This is the upper half of an ultrasound head. Heights are from the rim of the water chamber below, which has an M62 × 1.5 thread, a sealing bore of 62.2 mm above it and an outside of Ø80. A focusing ceramic bowl, Ø50, sits with its rim's back 5.3 mm below that level; air must lie behind it so that it sends forward only. A ring transformer, Ø36 × 12 mm, goes in behind the bowl. Water at 0.3 bar returns through a Ø6 tube from the bowl's centre to an M5 coupling at the side, whose hexagon is 12 mm across and 4 mm high. On top, at 55 mm, come an adapter of Ø46 with two M4 screws, 3 mm behind the axis and 16 mm to each side, and an M10 coaxial socket, 12 mm long, 11 mm behind the axis. Its leads need slack for soldering. 100 a year.

Thread, seal groove and bowl seat must share one axis, so they are turned in one chucking from aluminium, which also carries heat away from the bowl.

The bowl enters a 50.2 mm bore and rests on a 2 mm step. Water pushes it back with 0.03 × 1,963 = 59 N, only 0.2 N/mm² on that step. Behind it a Ø46 room, closed at 26 mm, holds air and transformer.

The thread's run-out groove, Ø58, also holds a 2.5 mm O-ring. In the 62.2 mm bore it has 2.1 mm left, a squeeze of a sixth.

The top is 29 mm thick. The socket uses 12 mm of its hole, and the rest takes the slack of the leads. The centre hole guides the water tube to a cross bore, which ends in a spot-faced M5 thread. The spot face is Ø28, so that a spanner's head fits round the coupling's 12 mm hexagon: one of Ø14 would leave only 1 mm beside the flats, up to 5.7 mm deep in the dome, and the coupling couldn't be tightened. At its lower edge the wide face is 7.2 mm deep; at the top it runs out of the dome, and there the spanner's handle swings. It leaves 6.5 mm of wall to the room. Outside, the body domes from Ø76 to the adapter's Ø46, so gel wipes off.

The model, in FreeCAD:

```python
"""Head body. Air lies behind the bowl, so that it sends forward only. The socket's hole takes the slack of its leads.
z = 0 is the head's face, 42 below the chamber's rim; x points forward."""

import math
import FreeCAD as App
import Part
from FreeCAD import Vector

PITCH = {3: 0.5, 4: 0.7, 5: 0.8, 6: 1.0, 8: 1.25, 10: 1.5, 12: 1.75}
CORE = {3: 2.5, 4: 3.3, 5: 4.2, 6: 5.0, 8: 6.8, 10: 8.5, 12: 10.2}
FINE = 1.5  # pitch of the large turned threads
RELIEF = 3.15  # width of their run-out grooves
HEAD_D = 80
HEAD_H = 97
HEAD_TOP_D = 46
ADAPTER_SCREWS = [(-3, -16), (-3, 16)]
SOCKET_U = -11
CHAMBER_H = 42
CHAMBER_THREAD = 62
OUTLET_SEAT_D = 28  # a spanner's head fits round the coupling's hexagon
OUTLET_Z = 77
OUTLET_ANGLE = 235
OUTLET_R = 29.5
BLEED_D = 6
BLEED_SEAT = 3
ROOM_TOP = 68
CUSHION_PROUD = 5
BOWL_D, BOWL_RADIUS, BOWL_T, FOCUS = 50, 60, 2, CUSHION_PROUD + 15  # the focus lies 15 under the skin
SPIGOT_Z = 30
GROOVE_D = 58
SOCKET_THREAD = 10
Z = Vector(0, 0, 1)


def polar(length, angle):
    return Vector(length * math.cos(math.radians(angle)), length * math.sin(math.radians(angle)), 0)


# A place is a point and the direction that points out of the work.
def on_top(points, z):
    return [(Vector(x, y, z), Z) for x, y in points]


def beneath(points, z):
    return [(Vector(x, y, z), Z * -1) for x, y in points]


def around(d, z, angles):
    return [(polar(d / 2, a) + Z * z, polar(1, a)) for a in angles]


def holes(shape, places, d, depth, above=0.0):
    """Flat-bottomed or through holes, down from each place."""
    for at, way in places:
        shape = shape.cut(Part.makeCylinder(d / 2, depth + above, at + way * above, way * -1))
    return shape


def drilled(shape, places, d, depth):
    """Blind holes that end in the drill's point."""
    shape = holes(shape, places, d, depth)
    for at, way in places:
        shape = shape.cut(Part.makeCone(d / 2, 0, 0.3 * d, at - way * depth, way * -1))
    return shape


def tapped(shape, places, m, depth):
    """Blind threads, drilled two pitches deeper."""
    shape = holes(shape, places, m, depth)
    return drilled(shape, places, CORE[m], depth + 2 * PITCH[m])


def turned(profile):
    """Revolves (diameter, z) points about z; a third number is the radius of the arc that leads to its point."""
    edges = []
    for a, b in zip(profile, profile[1:] + profile[:1]):
        start, end = Vector(a[0] / 2, 0, a[1]), Vector(b[0] / 2, 0, b[1])
        if len(b) == 3:
            chord = end - start
            sagitta = b[2] - math.sqrt(b[2] ** 2 - (chord.Length / 2) ** 2)
            outward = Vector(0, 1, 0).cross(chord).normalize()
            middle = (start + end) * 0.5 + outward * sagitta
            edges.append(Part.Arc(start, middle, end).toShape())
        else:
            edges.append(Part.LineSegment(start, end).toShape())
    return Part.Face(Part.Wire(edges)).revolve(Vector(0, 0, 0), Z, 360)


BOWL_Z = math.sqrt((BOWL_RADIUS + BOWL_T) ** 2 - (BOWL_D / 2) ** 2) - FOCUS  # the rim's back, where it is bonded
GROOVE_Z = CHAMBER_H - RELIEF
SPIGOT = [(CHAMBER_THREAD - 3, SPIGOT_Z), (CHAMBER_THREAD, SPIGOT_Z + FINE), (CHAMBER_THREAD, GROOVE_Z)]
# The run-out of the chamber's thread holds the O-ring.
SEAL_GROOVE = [(GROOVE_D, GROOVE_Z), (GROOVE_D, CHAMBER_H)]
BOWL_SEAT = [(BOWL_D - 4, BOWL_Z), (BOWL_D + 0.2, BOWL_Z), (BOWL_D + 0.2, SPIGOT_Z)]
HEAD_DOME = [(HEAD_D - 4, CHAMBER_H), (HEAD_D - 4, CHAMBER_H + 6), (HEAD_TOP_D, HEAD_H, 88)]
HEAD_ROOM = [(0, ROOM_TOP), (BOWL_D - 4, ROOM_TOP)]
BLEED_HOLE = BLEED_D + 0.1
OUTLET = around(2 * OUTLET_R, OUTLET_Z, [OUTLET_ANGLE])

body = turned([*SPIGOT, *SEAL_GROOVE, *HEAD_DOME, (0, HEAD_H), *HEAD_ROOM, *BOWL_SEAT])
body = tapped(body, on_top(ADAPTER_SCREWS, HEAD_H), 4, 9)
body = holes(body, on_top([(SOCKET_U, 0)], HEAD_H), SOCKET_THREAD, HEAD_H - ROOM_TOP)
body = holes(body, beneath([(0, 0)], ROOM_TOP), BLEED_HOLE, OUTLET_Z + BLEED_SEAT - ROOM_TOP)
body = holes(body, OUTLET, OUTLET_SEAT_D, 0, 10)
body = holes(body, OUTLET, 5, 6)
body = holes(body, OUTLET, CORE[5], OUTLET_R)

result = body
Part.show(result)
```
